- Datum: shaft axis at the nose face. The seam lies in this axis, and this piece is all above it.
- Job: upper half of a toy plane's gearbox. It holds the motor while a child fits the rest.
- Motor: 6 mm across, 12 long, 11 to 23 mm aft, axis 6.15 up, pushed in from below by hand.
- Lower half: 34.2 mm long, 20 wide, with wings 46 across, 10.5 to 22.8 aft, their tops 0.3 under the seam; pins of 1.5 x 2.4 mm at 8.6 aft (7.2 each side) and 31 aft (3.7 each side). Two saddles rise 3.7 mm at 15.3 and 20.7 aft.
- Shaft: 1.2 mm, turning. Its nose cap has a 3.4 mm hub that turns inside the nose, to 0.9 aft. Wheel: 9.9 mm across, 7.3 to 8.8 aft. Pinion, on the motor: 3.9 mm across, 6.4 to 10.3 aft.
- Two springs, 4.2 mm across, 6.4 each side on the seam, 20.1 to 28.6 aft; their 0.5 mm tails point forward and must be held. Wires enter at 24.2 to 26.6.
- A fin's fork, 3.2 mm wide, clips onto a 2.4 mm bar, 29.3 aft and 8 up.
- It must open again without tools. 500,000 a year.

The motor has to stay put with the lower half off, so two sprung catches grip it from 12.6 to 16.6 mm aft. Their barbs leave a 5.3 mm mouth for the 6 mm can. ABS gives enough spring, and moulding forms catches, pockets and bar in one piece.

Barbs would normally trap the tool. Two long slots in the back let steel reach down to them from above, so no sliding core is needed. Stops hold the motor lengthwise, with 0.1 mm of play at each end.

The springs lie in 4.5 mm pockets, and slits 0.5 mm wide grip their tails. The fin's bar crosses a well 3.6 mm wide, where the tool halves meet at the bar's centre.

The pin holes have a long lead-in and grip only near their ends, which keeps the closing force down. Notches 0.6 mm high in the seam take a fingernail.

The model, in CadQuery:

```python
"""Motor half."""

import math
import cadquery as cq

WALL, RIB_T = 1.1, 1
DRAFT = 0.7
CRUSH, HOLE_PLAY = 0.08, 0.14  # a push fit has three flats that are tight on the pin, and three that are clear
PIN_FUNNEL = 1.4
PRY_H = 0.6  # notches in the seams take a fingernail or a blade
BODY_ROWS = [(0, 5.4, 5.6, 4.4), (3, 7.6, 8.2, 5.5), (7, 9.3, 10.5, 6.5), (12, 10, 11.5, 7.1), (17, 9.7, 11.6, 7.3),
             (22, 8.7, 11, 7), (26.5, 7.5, 9.4, 6), (30.5, 6, 7.3, 4.8), (34.2, 3.8, 4.6, 3.2)]
BODY_L, BACK_FULLNESS, BELLY_FULLNESS = BODY_ROWS[-1][0], (0.78, 0.62), (0.66, 0.55)
BODY_TOP, BODY_SIDE = 12, 12  # clear of the back, the belly and the flanks
POD_X, POD_R, POD_Y, POD_BORE = 6.4, 3.3, (14, 30.5), 4.5  # the pods that hold the springs
FLANK_SLOT_X, FLANK_SLOT_Y = 4.8, (24.2, 26.6)
COCKPIT_W, COCKPIT_Y, COCKPIT_L, COCKPIT_BAR, COCKPIT_FLOOR = 6.4, 5.55, 3.2, 1.3, 2
BACK_SLOT_X, BACK_SLOT_Y = (0.8, 3.3), (10.9, 22.9)
FIN_BAR_D, FIN_BAR_L, FIN_BAR_Y, FIN_BAR_Z = 2.4, 6.8, 29.3, 8
FIN_WELL_W, FIN_WELL_L = 3.6, 6.2
WING_SPAN = 46
FLANK_PRY_X, FLANK_PRY_Y = 7.8, [(11, 15.1), (17.3, 22.8)]  # above the wings
BODY_PINS, PIN_D, PIN_L, BOSS_CORE_L = [(7.2, 8.6), (3.7, 31)], 1.5, 2.4, 4.3
CRADLE_Y, CRADLE_Z, CRADLE_BARB, CRADLE_GRIP = (12.6, 16.6), 3.35, 0.35, 0.05
MOTOR_STOP_X = 2.3  # the stops bear on the motor's rim, clear of the pinion's collar
SLIT_POST_X, SLIT_DEPTH = 3.4, 0.9
MOTOR_D = 6
MOTOR_L = 12
MOTOR_Y = 11
MODULE = 0.3
PINION_TEETH = 10
GEAR_TEETH = 31
CENTRES = MODULE * (PINION_TEETH + GEAR_TEETH) / 2
SHAFT_D = 1.2
SEAT_D = SHAFT_D + 0.1
NOSE_HOLE_D = 4
SPRING_D, SPRING_WIRE, SPRING_TURNS = 4.2, 0.5, 17
SPRING_PITCH = SPRING_WIRE  # coil on coil, with 1.3 N of initial tension: a bared end of 0.4 is pinched with 6 N
SPRING_BEND_R = 0.75
SPRING_Y = 20.1
SPRING_ROOM = 0.7  # beyond a spring's end, for its coils to open
SPRING_L, COIL_R = SPRING_PITCH * SPRING_TURNS, (SPRING_D - SPRING_WIRE) / 2
TAIL_R = math.hypot(COIL_R, SPRING_BEND_R)  # from a spring's axis to its tail
TAIL_X = POD_X - math.sqrt(TAIL_R ** 2 - SLIT_DEPTH ** 2)
POD_BORE_Y = (SPRING_Y - SPRING_BEND_R - 0.1, SPRING_Y + SPRING_L + SPRING_ROOM)
BOTH = (-1, 1)


def tan(degrees):
    return math.tan(math.radians(degrees))


def block(xs, ys, tip, root, draft=DRAFT):
    """A rib, or the steel of a slot: xs by ys at the height tip, growing by the draft toward root."""
    w, l = abs(xs[1] - xs[0]), abs(ys[1] - ys[0])
    grow = 2 * abs(root - tip) * tan(draft)
    return (cq.Workplane("XY", origin=(sum(xs) / 2, sum(ys) / 2, tip)).rect(w, l)
            .workplane(offset=root - tip).rect(w + grow, l + grow).loft(ruled=True))


def cone(x, y, z, r1, r2, height, way=1):
    """An upright cone that starts at z with r1 and runs up (1) or down (-1)."""
    return cq.Workplane(obj=cq.Solid.makeCone(r1, r2, height, cq.Vector(x, y, z), cq.Vector(0, 0, way)))


def boss(x, y, d, tip, root):
    """A round boss, d across at the height tip, growing by the draft toward root."""
    height = abs(root - tip)
    return cone(x, y, tip, d / 2, d / 2 + height * tan(DRAFT), height, 1 if root > tip else -1)


def pin_hole(x, y, d, mouth, floor, lead=0.2, tight=CRUSH, play=HOLE_PLAY, funnel=0):
    """The steel of an upright, six-sided hole that grips a pin of diameter d."""
    r = (d - tight) / 2
    entry = cq.Workplane("XY", origin=(x, y, mouth))
    # the flats give like crush ribs, so the boss doesn't crack
    grip = entry.polygon(3, 4 * r).extrude(floor - mouth)
    clear = (cq.Workplane("XY", origin=(x, y, mouth)).polygon(3, 2 * (d + play)).extrude(floor - mouth)
             .rotate((x, y, 0), (x, y, 1), 180))
    lead_in = cone(x, y, mouth, r * 1.16 + lead, r * 0.9, lead + r * 0.26 + funnel, 1 if floor > mouth else -1)
    return grip.intersect(clear).union(lead_in)


def rod_y(x, z, d, ys):
    """A cylinder that lies fore and aft."""
    plane = cq.Plane(origin=(x, ys[0], z), xDir=(0, 0, -1), normal=(0, 1, 0))
    return cq.Workplane(plane).circle(d / 2).extrude(ys[1] - ys[0])


def rod_x(y, z, d, length):
    """A cylinder that lies across the centre line."""
    plane = cq.Plane(origin=(-length / 2, y, z), xDir=(0, 0, 1), normal=(1, 0, 0))
    return cq.Workplane(plane).circle(d / 2).extrude(length)


def half_body(side, under=0):
    """The fuselage above (1) or below (-1) the seam, `under` mm below its outer face."""
    sections, (rise, shoulder) = [], BACK_FULLNESS if side > 0 else BELLY_FULLNESS
    for k, (y, half, back, belly) in enumerate(BODY_ROWS):
        a, b = BODY_ROWS[max(k - 1, 0)], BODY_ROWS[min(k + 1, len(BODY_ROWS) - 1)]
        inset = [under * math.hypot(1, (b[i] - a[i]) / (b[0] - a[0])) for i in (1, 2 if side > 0 else 3)]
        w, h = half - inset[0], side * ((back if side > 0 else belly) - inset[1])
        poles = [(w, 0), (0.98 * w, rise * h), (shoulder * w, (1.6 - rise / 2) * h)]  # these crown at h
        section = cq.Workplane("XZ", origin=(0, y, 0)).bezier(poles + [(-x, z) for x, z in poles[::-1]]).close()
        sections.append(section.val())
    end = under + 0.01 + BODY_TOP * tan(DRAFT)  # nose and tail lean in by the draft
    body = cq.Workplane(obj=cq.Solid.makeLoft(sections))
    return body.intersect(block((-WING_SPAN, WING_SPAN), (end, BODY_L - end), side * BODY_TOP, -side))


def half_space(side):
    return block((-40, 40), (-20, 60), 0, side * 20, draft=0)


def pods(side):
    left, right = [rod_y(s * POD_X, 0, 2 * POD_R, POD_Y).faces(">Y").edges().fillet(1.4) for s in BOTH]
    return left.union(right).intersect(half_space(side))


def body_room(side, ribs, boss_d):
    """The room in a housing half, less its ribs: spring pockets, pin bosses and shaft seats are the same in both."""
    root = side * BODY_TOP
    room = half_body(side, WALL)
    for rib in ribs:
        room = room.cut(rib)
    for s in BOTH:
        room = room.cut(block((s * (POD_X - POD_BORE / 2 - 1), s * BODY_SIDE), (FLANK_SLOT_Y[1], BODY_L), 0, root))
        x, y = BODY_PINS[0]
        room = room.cut(boss(s * x, y, boss_d, 0, root))
        room = room.cut(block((s * x, s * BODY_SIDE), (y - boss_d * 0.4, y + boss_d * 0.4), 0, root))
        x, y = BODY_PINS[1]
        room = room.cut(boss(s * x, y, boss_d, 0, root))
        room = room.union(rod_y(s * POD_X, 0, POD_BORE, POD_BORE_Y))
    return room.union(rod_y(0, 0, SEAT_D, (0, BODY_L))).union(rod_y(0, 0, NOSE_HOLE_D, (0, WALL)))


def flank_slots(side):
    """The wires are pushed between the springs' coils through these."""
    return [block((s * FLANK_SLOT_X, s * BODY_SIDE), FLANK_SLOT_Y, 0, side * BODY_TOP) for s in BOTH]


def cockpit(way, grow, tip, root):
    """The front (-1) or rear (1) half of the oval cockpit."""
    more = grow + abs(root - tip) * tan(1)
    oval = (cq.Workplane("XY", origin=(0, COCKPIT_Y + way * COCKPIT_BAR / 2, tip))
            .ellipse(COCKPIT_W / 2 + grow, COCKPIT_L + grow)
            .workplane(offset=root - tip)
            .ellipse(COCKPIT_W / 2 + more, COCKPIT_L + more)
            .loft(ruled=True))
    edge = COCKPIT_Y + way * (COCKPIT_BAR / 2 - grow)
    return oval.intersect(block((-10, 10), (edge, edge + way * 10), tip, root))


def fin_bar():
    return rod_x(FIN_BAR_Y, FIN_BAR_Z, FIN_BAR_D, FIN_BAR_L).edges("%CIRCLE").fillet(0.8)


def fin_well(toward):
    ys = (FIN_BAR_Y - FIN_WELL_L / 2, FIN_BAR_Y + FIN_WELL_L / 2)
    return block((-FIN_WELL_W / 2, FIN_WELL_W / 2), ys, FIN_BAR_Z, toward).cut(fin_bar())


def motor_half_skin():
    cheeks = (cq.Workplane("XY", origin=(0, FIN_BAR_Y, FIN_BAR_Z))  # cheeks under the bar's ends
              .rect(FIN_BAR_L, FIN_BAR_D).extrude(-3).edges("|Z").fillet(0.8))
    return half_body(1).union(pods(1)).union(fin_bar()).union(cheeks)


def motor_half_room():
    motor_end = MOTOR_Y + MOTOR_L
    ribs = [cockpit(-1, 1, 0, BODY_TOP), block((-COCKPIT_W / 2, COCKPIT_W / 2), (0, COCKPIT_L), 0, BODY_TOP), fin_bar()]
    for s in BOTH:
        ribs += [block((s * MOTOR_STOP_X, s * 4.3), (MOTOR_Y - 1.3, MOTOR_Y - 0.1), CENTRES - 1.5, BODY_TOP),  # the motor's stops
                 block((s * MOTOR_STOP_X, s * FLANK_SLOT_X), (motor_end + 0.1, motor_end + 1.1), CENTRES - 1.5, BODY_TOP),
                 block((s * (FLANK_SLOT_X - RIB_T), s * (FLANK_SLOT_X + 0.3)), (motor_end + 0.1, FLANK_SLOT_Y[1]), CENTRES - 1.5, BODY_TOP),
                 block((s * SLIT_POST_X, s * BODY_SIDE), (POD_BORE_Y[0] - WALL - 0.1, POD_BORE_Y[0] - 0.1), 0, BODY_TOP)]
    room = body_room(1, ribs, PIN_D + 2 * RIB_T)
    jaw, tip = BACK_SLOT_X[1], MOTOR_D / 2 - CRADLE_BARB
    catches = (cq.Workplane("XZ", origin=(0, CRADLE_Y[0], 0))  # the two catches of the motor's cradle
               .polyline([(jaw, CRADLE_Z), (jaw + RIB_T, CRADLE_Z), (jaw + RIB_T + 0.15, BODY_TOP), (jaw, BODY_TOP),
                          (jaw, CENTRES), (tip, CENTRES), (tip, CRADLE_Z + 0.9)])
               .close().extrude(CRADLE_Y[0] - CRADLE_Y[1])
               .mirror("YZ", union=True))
    room = room.cut(catches)
    room = room.cut(block((-BACK_SLOT_X[0], BACK_SLOT_X[0]), BACK_SLOT_Y, CENTRES + MOTOR_D / 2, BODY_TOP, draft=0))
    room = room.union(fin_well(0))
    for s in BOTH:
        for ys in FLANK_PRY_Y:
            room = room.union(block((s * FLANK_PRY_X, s * BODY_SIDE), ys, PRY_H, 0))
        for x, y in BODY_PINS:
            room = room.union(pin_hole(s * x, y, PIN_D, 0, PIN_L + 0.2, funnel=PIN_FUNNEL))
        room = room.union(boss(s * BODY_PINS[0][0], BODY_PINS[0][1], PIN_D - 0.3, BOSS_CORE_L, PIN_L))
        slit = (cq.Workplane("XZ", origin=(s * TAIL_X, POD_BORE_Y[0], 0))  # slit for the spring's tail
                .polyline([(-0.6, 0), (0.6, 0), (SPRING_WIRE / 2, SLIT_DEPTH - 0.3), (SPRING_WIRE / 2, SLIT_DEPTH + 0.2),
                           (-SPRING_WIRE / 2, SLIT_DEPTH + 0.2), (-SPRING_WIRE / 2, SLIT_DEPTH - 0.3)])
                .close().extrude(1.5))
        room = room.union(slit)
    return room


def motor_half_windows():
    windows = cockpit(-1, 0, COCKPIT_FLOOR, BODY_TOP)
    windows = windows.cut(rod_y(0, COCKPIT_FLOOR, 2, (0, COCKPIT_Y)))  # the ridge over the front seat
    windows = windows.union(cockpit(1, 0, CENTRES, BODY_TOP))
    inner, outer = BACK_SLOT_X
    slots = (cq.Workplane("XZ", origin=(0, BACK_SLOT_Y[0], 0))  # the slots reach down to the catches, and form their seats
             .polyline([(inner, CENTRES + MOTOR_D / 2), (inner - 0.05, BODY_TOP), (outer + 0.1, BODY_TOP), (outer, CENTRES),
                        (MOTOR_D / 2, CENTRES - 0.5),
                        (MOTOR_D / 2 - CRADLE_BARB, CENTRES - math.sqrt(CRADLE_BARB * (MOTOR_D - CRADLE_BARB)) + 2 * CRADLE_GRIP),
                        (inner + 0.8, CRADLE_Z + 1.2)])
             .close().extrude(BACK_SLOT_Y[0] - BACK_SLOT_Y[1])
             .mirror("YZ", union=True))
    windows = windows.union(slots).union(fin_well(BODY_TOP))
    for slot in flank_slots(1):
        windows = windows.union(slot)
    return windows


result = motor_half_skin().cut(motor_half_room()).cut(motor_half_windows())
```
